The two fork heels of a stacker need a cross member that makes one carriage of them. Heights are from the floor with the forks down, widths from the centreline.

The heels are blocks whose tops lie at 200 mm, from 85 to 285 mm out. Two side plates, from 155 to 175 mm out, are welded on from behind up to 502 mm, and take most of the forks' moment. Each fork carries 6.9 kN at 195 mm out, 30 mm outboard of its side plate's middle. The two lift chains pull up at 65 mm out, on 20 mm lugs that are welded to the cross member's rear and to the side plates, from 46 to 155 mm out and from 200 to 220 mm up.

A camera hangs from two M4 screws, 76 mm apart, with its top at 67 mm. A junction box goes on the rear with four M4 screws at 33 mm out, 236 and 294 mm up. A spring needs an M6 thread on the centreline at 215 mm. A moving sheet vane passes through from front to rear, 58 to 60 mm out on one side and between 100 and 128 mm up. One per truck, 200 a year.

One flat plate can do all of this, so it is laser-cut from 20 mm S355, then drilled and tapped. Above the heels it is 570 mm wide and runs from 200 to 512 mm up, standing on both blocks and backed by both side plates. Each fork's load lies 130 mm outboard of its chain, which bends the plate in its own plane with 6.9 kN x 130 mm = 0.9 kN m. The 130 mm of plate below the window would bear that alone at 16 MPa, which is little for S355. Its main work is to keep the two sides together.

Between the heels a tongue, 170 mm wide, reaches down to 67 mm. The camera's threads go up into its lower edge. In 20 mm plate an M4 thread there has 8 mm of steel on each side.

A window of 250 x 130 mm in the upper part takes out 5 kg and leaves 52 mm above it and 130 mm below. A slot of 24 x 36 mm lets the vane through with about 11 mm to each side. The box's threads are blind, and the spring's goes right through.

The part in CadQuery (millimetres):

```python
"""Carriage plate."""

import cadquery as cq

CARRIAGE_T = 20
CARRIAGE_Y = 285
CARRIAGE_TOP = 512
HEEL_Y = 85
HEEL_TOP = 200
FLAP_T = 2
PADDLE_Y = 60
VANE_WINDOW = (24, 36)
FLAP_SWITCH_AT = (70, 115)
FLAP_SPRING_Z = 215
CAMERA_Z, CAMERA_SIZE, CAMERA_SCREW_Y = 53, (90, 28, 25), 38
JUNCTION_Z, JUNCTION_SIZE = 265, (80, 70, 30)
PITCH = {3: 0.5, 4: 0.7, 5: 0.8, 6: 1, 8: 1.25, 10: 1.5, 12: 1.75, 16: 2, 20: 2.5}  # ISO 261 coarse
SIDES = (-1, 1)
TONGUE_Z = CAMERA_Z + CAMERA_SIZE[1] / 2


def window(centre, size, radius):
    return cq.Workplane("YZ").center(*centre).rect(*size).extrude(CARRIAGE_T).edges("|X").fillet(radius)


def tapped(places, d, depth):
    """A blind thread, drilled three pitches deeper."""
    drill = round(d - PITCH[d] + 0.01, 1)
    end = depth + 3 * PITCH[d]
    tool = (
        cq.Workplane("XZ")
        .polyline([(0, 0), (d / 2, 0), (d / 2, depth), (drill / 2, depth), (drill / 2, end), (0, end + 0.3 * drill)])
        .close()
        .revolve(360, (0, 0, 0), (0, 1, 0))
        .val()
    )
    return places.eachpoint(lambda loc: tool.moved(loc), useLocalCoordinates=True)


half = [(HEEL_Y, TONGUE_Z), (HEEL_Y, HEEL_TOP), (CARRIAGE_Y, HEEL_TOP), (CARRIAGE_Y, CARRIAGE_TOP)]
camera_screws = cq.Workplane("XY", origin=(CARRIAGE_T / 2, 0, TONGUE_Z)).pushPoints(
    [(0, s * CAMERA_SCREW_Y) for s in SIDES]
)
junction_screws = cq.Workplane("ZY", origin=(CARRIAGE_T, 0, JUNCTION_Z)).rarray(
    JUNCTION_SIZE[1] - 12, JUNCTION_SIZE[0] - 14, 2, 2
)

result = (
    cq.Workplane("YZ")
    .polyline([*half, *((-y, z) for y, z in reversed(half))])
    .close()
    .extrude(CARRIAGE_T)
    .edges("|X and >Z")
    .fillet(8)
    .cut(window((0, 395), (250, 130), 25))
    .cut(cq.Workplane("YZ").center(0, FLAP_SPRING_Z).circle(6 / 2).extrude(CARRIAGE_T))
    .cut(window((PADDLE_Y - FLAP_T / 2, FLAP_SWITCH_AT[1]), VANE_WINDOW, 6))  # for the flap's vane
    .cut(tapped(camera_screws, 4, 10))
    .cut(tapped(junction_screws, 4, 10))
)
```
